Each of a cabinet's three doors must stop by itself at 110°, which calls for 60 of these links a year. With the hinge axis as datum, x along the shut door and y into the cabinet, the link joins an 8 mm shoulder pin on the door at (100, 4.5) to another on the frame at (300, 44.5); both pins leave 3.4 mm of height for it, and it must let the door shut freely. The worst pull comes from 50 N at the handle of the widest door, 1,080 mm from its axis, and the link slides on its pins for years in a dry hall.

The pins are 204 mm apart with the door shut and 358.4 mm apart at 110°. A flat bar with a hole for the door's pin and a slot for the frame's covers both, and the slot's far end is the stop. The slot begins 10 mm short of the shut position, so it never holds the door ajar.

When open, the bar's line passes 76 mm from the hinge, so 50 N at the handle becomes 50 x 1,080 / 76 = 710 N. The bar is 18 mm wide and 3 mm thick. Beside the 8.2 mm slot, two strips of 4.9 mm remain, and they carry 24 MPa. A door flung open loads it harder, which has to be tried.

Stainless 304 is used bare, since sliding would scrape a coating off. One laser cut makes hole, slot and outline.

CAD program (CadQuery, mm):

```python
"""Door stay. The origin is on the door's pin; the frame's pin meets the slot's far end when the door is open."""

import math

import cadquery as cq

HEAVY = 3  # thickness of the sheet
DOOR_SWING = 110
STAY_ON_DOOR, STAY_ON_FRAME = cq.Vector(100, 4.5, 0), cq.Vector(300, 44.5, 0)
STAY_W = 18
STAY_PIN_D = 8
STAY_PLAY = 0.2
swing = math.radians(-DOOR_SWING)
door_open = cq.Vector(
    STAY_ON_DOOR.x * math.cos(swing) - STAY_ON_DOOR.y * math.sin(swing),
    STAY_ON_DOOR.x * math.sin(swing) + STAY_ON_DOOR.y * math.cos(swing),
    0,
)
STAY_REACH = (STAY_ON_FRAME - door_open).Length

width = STAY_PIN_D + STAY_PLAY
near, far = (STAY_ON_FRAME - STAY_ON_DOOR).Length - 10, STAY_REACH - STAY_PLAY / 2
stay = (
    cq.Workplane("XY")
    .pushPoints([(far / 2, 0)])
    .slot2D(far + STAY_W, STAY_W)
    .pushPoints([((near + far) / 2, 0)])
    .slot2D(far - near + width, width)
    .pushPoints([(0, 0)])
    .circle(width / 2)
    .extrude(HEAVY)
)

result = stay
```
